Design the cover that holds a pair of ball bearings down in their housing, at the foot of a lifting screw in a robot truck. All heights are from the housing's top face.

- The housing is 90 across, with a 47 mm bore. The bearings' outer rings end 2 below the top face.
- Four M6 screws on a 74 circle come down through the cover and the housing into the plate beneath.
- The screw, 25 across, turns in the middle. The bearings' inner ring, about 29 across, turns with it and must not be touched.
- If the lift is driven down onto its stop, the bearings push up on the cover with up to 6 kN.
- The lifting nut's screw heads come down to 8.7 above the housing, within 31 of the axis.
- One per robot, 200 a year. Grease and indoor air only.

The cover has one job, to press on the outer rings and nothing else. A spigot of 46.9 enters the 47 mm bore and reaches down to the rings, 2 below the housing's face. The hole through it is 38, so the turning inner ring has more than 4 mm all round. The ring-shaped land that remains is 530 to 550 mm² once faced, and 6 kN puts about 11 MPa on it.

A spigot just as long as the rings are deep couldn't be relied on to press. Each bearing may be 0.12 narrow, so the pair could lie 0.24 clear of it and jump by that much when the lift meets its stop. The spigot is therefore turned 2.5 long, and faced at assembly to the rings' measured depth plus 0.1, which is 2.1 to 2.34; the screws then draw the rim down and grip the rings.

The disc is 5 thick. The load acts at a radius of about 21 and the screws at 37, which tries to dish it. Taken as a ring, it bears 6,000 x 16 / 2π = 15 N m on a section of 26 x 5 less a screw hole, or about 190 MPa. For 6061-T6 that is under yield, even without help from the clamped rim, and 3.7 mm remain below the nut's screw heads. Drawing the rim down by 0.1 bends the same ring to about 69,000 x 0.1 / 16 x 2.5 / 19 = 57 MPa, and the 6 kN takes the place of that grip instead of adding to it.

It is turned, with spigot, rim and bore in one chucking so that they run true. The outside matches the housing at 90, and four 6.6 holes take the screws.

The model, in build123d:

```python
"""Thrust cap."""

import math
from build123d import *

HIGH = (Align.CENTER, Align.CENTER, Align.MAX)


def polar(r, degrees):
    return r * math.cos(math.radians(degrees)), r * math.sin(math.radians(degrees))


def bolt_circle(pcd, angles=(45, 135, 225, 315)):
    return [polar(pcd / 2, a) for a in angles]


FREE = {3: 3.4, 4: 4.5, 5: 5.5, 6: 6.6, 8: 9, 10: 11}
THRUST_D = 90
THRUST_CAP_T = 5
THRUST_BOLTS = bolt_circle(74)
CAP_OUTSIDE = [(45.9, -2.5), (46.9, -1.5), (46.9, 0), (THRUST_D, 0), (THRUST_D, THRUST_CAP_T)]  # the spigot is faced at assembly to the rings' measured depth plus 0.1
CAP_INSIDE = [(38, -2.5), (38, THRUST_CAP_T)]


def bores(d, depth, places):
    """Flat-bottomed holes from each place down its z axis."""
    with Locations(*places):
        Cylinder(d / 2, depth, align=HIGH, mode=Mode.SUBTRACT)


def half_section(outside, inside=None):
    """What a turned piece is revolved from."""
    inside = inside or [(0, outside[0][1]), (0, outside[-1][1])]
    with BuildSketch(Plane.XZ) as sketch:
        Polygon(*[(d / 2, z) for d, z in outside + inside[::-1]], align=None)
    return sketch.sketch


with BuildPart() as cap:
    revolve(half_section(CAP_OUTSIDE, CAP_INSIDE), Axis.Z)
    bores(FREE[6], THRUST_CAP_T, [(x, y, THRUST_CAP_T) for x, y in THRUST_BOLTS])

result = cap.part
```
